The lock of an outdoor cabinet door needs a fixed body in which a key-operated insert turns 90° between stops, sealed to IP66 and good for 3 Nm on the key. Measured inwards from the door's outer face, a rubber washer 0.8 mm thick when fitted lies on that face, the door is 1.21 mm thick with a 22.5 mm hole flattened to 20.3 mm, and a 1 mm lock washer and a 5 mm M22 x 1.5 nut follow behind it. The insert's head, 16.1 mm across at its base and widening 2° per side, rests at 9.2 mm; below it run an 11.9 mm journal with an O-ring of 1.5 mm cord in a 9.6 mm groove, and a cam whose face is at 23.7 mm. A 150° gap in the head's base, outside radius 6.45 mm and 2.75 mm high, is there for the stop. Seen from outside, the hole's flats are at left and right, the gap's middle points left when the door is locked, and the key opens clockwise. Quantity: 2,000 a year.

The pocket, flats and stop would take many cuts from bar, so the body is a zinc die casting with 1 to 4° of draft on all but the lug in its pocket. The lug's sides are drawn straight and need 1° too, or 0.04 mm over their 2.5 mm, before the die is made. Only thread and bore are then cut on the lathe, where fit and seal need it. The outside is powder coated white.

A 26 mm head covers the hole and presses the washer. The M22 barrel has flats 20 mm apart that key it in the door. Its thread reaches 13 mm down; washer, door, lock washer and nut take 8 mm.

The pocket is 16.6 mm wide at its floor, 0.25 mm clear of the insert all round. The 12 mm bore squeezes the O-ring to 1.2 mm, or 20%, and a 1 mm lead-in keeps its edge from cutting the ring.

A 60° lug on the floor leaves the 150° gap a turn of 90°. At 3 Nm it takes about 405 N on 3.4 mm², or 120 MPa, which zinc bears. The barrel ends 0.25 mm short of the cam, so the insert turns freely.

The part in FreeCAD (millimetres):

```python
"""Latch housing. Its flats key it in the door; the lug on the pocket's floor stops the insert at both ends of its turn.

The origin is on the axis at the underside of the head, 0.8 mm outside the door's outer face; z points outwards and y up.
"""

import math

import FreeCAD as App
import Part
from FreeCAD import Vector

DEPTH = 189
SHEET = 1.21  # thickness of the cabinet's sheet steel
PLUG_LIP = 1
SEALED = 0.8
DOOR_RIM = 15.5
DOOR_GAP = 7
HEAD_D = 26
HEAD_HIGH = 5.3
HEAD_DRAFT = 4
HEAD_SLOPE = 3.5
BARREL = 22
BARREL_FLATS = 20
BARREL_LONG = 13
TAIL_D = 19.5
POCKET_D, POCKET_FLOOR, BORE, LEAD_IN, DRAFT = 16.6, 10, 12, 1, 2
STOP_R, STOP_HIGH, STOP_ANGLE, TURN = 6.7, 2.5, 60, 90
LATCH_PLAY = 0.25
BACK = PLUG_LIP
FRONT = BACK + DEPTH
DOOR_FACE = FRONT + DOOR_GAP + DOOR_RIM
LATCH_SEAT = DOOR_FACE + SEALED
CAM_FACE = FRONT - SHEET
HOUSING_LONG = LATCH_SEAT - CAM_FACE - LATCH_PLAY

ORIGIN = Vector(0, 0, 0)
AXIS = Vector(0, 0, 1)


def xz_face(points, y=0):
    """Face through (x, z) points, at the given y."""
    corners = [Vector(x, y, z) for x, z in points]
    return Part.Face(Part.makePolygon(corners + corners[:1]))


def sector(inner, outer, angle, high):
    """Part of a ring, about +y."""
    profile = xz_face([(inner, 0), (outer, 0), (outer, high), (inner, high)])
    return profile.revolve(ORIGIN, AXIS, angle).rotated(ORIGIN, AXIS, 90 - angle / 2)


def latch_barrel():
    half = BARREL_FLATS / 2
    half_end = half - HOUSING_LONG * math.tan(math.radians(DRAFT / 2))
    flats = xz_face(
        [(-half, 0), (half, 0), (half_end, -HOUSING_LONG), (-half_end, -HOUSING_LONG)],
        y=-BARREL,
    ).extrude(Vector(0, 2 * BARREL, 0))
    turned = xz_face([
        (0, 0),
        (BARREL / 2, 0),
        (BARREL / 2, -BARREL_LONG),
        (TAIL_D / 2, -BARREL_LONG - (BARREL - TAIL_D) / 2),
        (TAIL_D / 2 - 0.3, -HOUSING_LONG),
        (0, -HOUSING_LONG),
    ]).revolve(ORIGIN, AXIS, 360)
    return flats.common(turned)


above_head = Part.makeBox(
    2 * HEAD_D, 2 * HEAD_D, 2 * HEAD_HIGH, Vector(-HEAD_D, -HEAD_D, HEAD_HIGH)
).rotated(Vector(0, 0, HEAD_HIGH), Vector(0, 1, 0), -HEAD_SLOPE)
head = Part.makeCone(
    HEAD_D / 2,
    HEAD_D / 2 - 2 * HEAD_HIGH * math.tan(math.radians(HEAD_DRAFT)),
    2 * HEAD_HIGH,
).cut(above_head)
top = max(head.Faces, key=lambda face: face.CenterOfMass.z)
housing = head.makeFillet(1, top.Edges).fuse(latch_barrel())

pocket_high = POCKET_FLOOR + 2 * HEAD_HIGH
pocket = Part.makeCone(
    POCKET_D / 2,
    POCKET_D / 2 + pocket_high * math.tan(math.radians(DRAFT)),
    pocket_high,
    Vector(0, 0, -POCKET_FLOOR),
)
housing = housing.cut(pocket)

# the stop
stop = (
    sector(STOP_R, POCKET_D / 2 + 0.5, STOP_ANGLE, STOP_HIGH)
    .rotated(ORIGIN, AXIS, 90 - TURN / 2)
    .translated(Vector(0, 0, -POCKET_FLOOR))
)
housing = housing.fuse(stop)

bore = xz_face([
    (0, -POCKET_FLOOR),
    (BORE / 2 + 0.4, -POCKET_FLOOR),
    (BORE / 2, -POCKET_FLOOR - LEAD_IN),  # lead-in for the O-ring
    (BORE / 2, -HOUSING_LONG - 1),
    (0, -HOUSING_LONG - 1),
]).revolve(ORIGIN, AXIS, 360)
housing = housing.cut(bore)

result = housing.removeSplitter()
Part.show(result)
```
